This plate closes the top of a drone's fuselage at the front. All positions are in mm from the fuselage's centre, given as (to the side, forward), and are mirrored left and right unless marked.
- M4 threads below: (127, 130), (239, 130), (103, 188), (115, 232).
- M4 threads in the corner blocks: (158, 256), (178, 256), (256, 158), (256, 178).
- A catch below it: M4 at (29, 208) and an M6 stud at (0, 195).
- A mast on top, left side only: M3 at (72, 240) and (100.5, 240), with a 2.5 mm lead at (89, 220).
- Side panels stand 263 from the centre, and the corners end 342 out on the diagonal.
- Keep free: everything less than 123 forward, and a bay 108 to each side as far as 183 forward, with corners of 4 mm radius.
- Each corner block pushes diagonally inward with 1.5 kN at full thrust.
- Outdoor use; 120 a year.

The load lies in the plate's own plane, so a flat sheet does the job once its front strip is stiffened. I rout it from 3 mm phenolic laminate, which needs no tool at 120 a year.

Four screws share each corner's 1.5 kN. That is about 375 N each, or 375 / (4 × 3) = 31 MPa on the hole's edge.

The free bay turns the plate into a U. Its notch ends 183.3 mm forward, and the front edge lies at 262.7 mm, so a strip 79 mm deep joins the two corners. The sideways part of their push, 1.1 kN, gives under 5 MPa over that strip's full section. The rearward part leaves through the screws at 130 forward.

By itself, though, the strip is too slender for that push. The screws at 103 and 115 to each side hold it down about 218 mm apart. With E = 7 GPa and I = 79 × 3³ / 12 = 178 mm⁴, it buckles at π² × 7,000 × 178 / 218² = 260 N if they act as hinges, and at 1.0 kN if they clamp it fully. The catch stiffens only part of its middle. So I screw an aluminium angle of 15 × 15 × 2 mm, 290 mm long, under the strip from 246 to 261 mm forward, with its hanging leg at the rear. It adds 44 g. Eight M3 × 10 button screws with lock nuts hold it, 40 mm apart and 254 mm forward, where their heads clear the mast's foot. The angle alone, with I = 1,160 mm⁴, buckles only at π² × 70,000 × 1,160 / 218² = 17 kN.

The outline stays 0.3 mm inside the side panels, for play at a routed edge. The notch's inner corners have a 4 mm radius, which a router leaves in one pass. M4 holes are 4.5 mm, the stud's 6.6 and the mast's and the angle's 3.4, so the frame's small errors don't bind the screws. The mast's lead passes a 6 mm hole.

The model of the plate, in CadQuery; the angle is a piece of its own:

```python
"""Front deck. Forward is -y, left is +x, and z = 0 is the underside."""

import cadquery as cq

BODY = 530
PLATE_T, WALL_T, FIT = 3, 2, 0.3  # FIT: play at a routed edge
CORNER_CUT, ROUTER_R = 42, 4
HALF = BODY / 2 - WALL_T
WING_T = 14
WING_SCREWS = (158, 178)
WELL_L = 246
POST = 10
WELL_POST_XS, OUTER_POST = (127, 239), (115, 232)
TRAY_W = 216
TRAY_L = 362
WELL_POST_Y = WELL_L / 2 + WALL_T + POST / 2
TRAY_CORNER = (TRAY_W / 2 - POST / 2, TRAY_L / 2 + WALL_T + POST / 2)
CATCH_Y, CATCH_SCREW = 195, (29, 13)
MAST_AT = (89, -240)
MAST_SCREWS = (-17, 11.5)
MAST_LEAD = (0, 20)
ANGLE_Y, ANGLE_SCREW_XS = -254, (20, 60, 100, 140)  # an aluminium angle under the front strip keeps it from buckling
CLEAR = {2: 2.4, 2.5: 2.9, 3: 3.4, 4: 4.5, 6: 6.6}
BOTH = (-1, 1)


def quad(x, y):
    return [(sx * x, sy * y) for sy in BOTH for sx in BOTH]


WELL_POSTS = [p for x in WELL_POST_XS for p in quad(x, WELL_POST_Y)]
POSTS = quad(*TRAY_CORNER) + quad(*OUTER_POST)
WING_HOLES = [p for a in WING_SCREWS for p in ((a, HALF - WING_T / 2), (HALF - WING_T / 2, a))]
FRAME_HOLES = WELL_POSTS + POSTS + [p for x, y in WING_HOLES for p in quad(x, y)]
MAST_HOLES = [(MAST_AT[0] + x, MAST_AT[1]) for x in MAST_SCREWS]
CATCH_HOLES = [(s * CATCH_SCREW[0], -(CATCH_Y + CATCH_SCREW[1])) for s in BOTH]
ANGLE_HOLES = [(side * x, ANGLE_Y) for side in BOTH for x in ANGLE_SCREW_XS]

EDGE = HALF - FIT

window = (
    cq.Workplane("XY")
    .rect(TRAY_W, TRAY_L + 2 * (WALL_T + FIT))
    .extrude(PLATE_T)
    .edges("|Z")
    .fillet(ROUTER_R)
)

deck = (
    cq.Workplane("XY")
    .moveTo(0, -(EDGE + WELL_L / 2) / 2)
    .rect(2 * EDGE, EDGE - WELL_L / 2)
    .extrude(PLATE_T)
    .edges("|Z and <Y")
    .chamfer(CORNER_CUT)
    .cut(window)
)

for d, points in (
    (CLEAR[4], [p for p in FRAME_HOLES if p[1] < 0] + CATCH_HOLES),
    (CLEAR[6], [(0, -CATCH_Y)]),
    (CLEAR[3], MAST_HOLES + ANGLE_HOLES),
    (6, [(MAST_AT[0] + MAST_LEAD[0], MAST_AT[1] + MAST_LEAD[1])]),
):
    deck = deck.cut(cq.Workplane("XY").pushPoints(points).circle(d / 2).extrude(PLATE_T))

result = deck
```
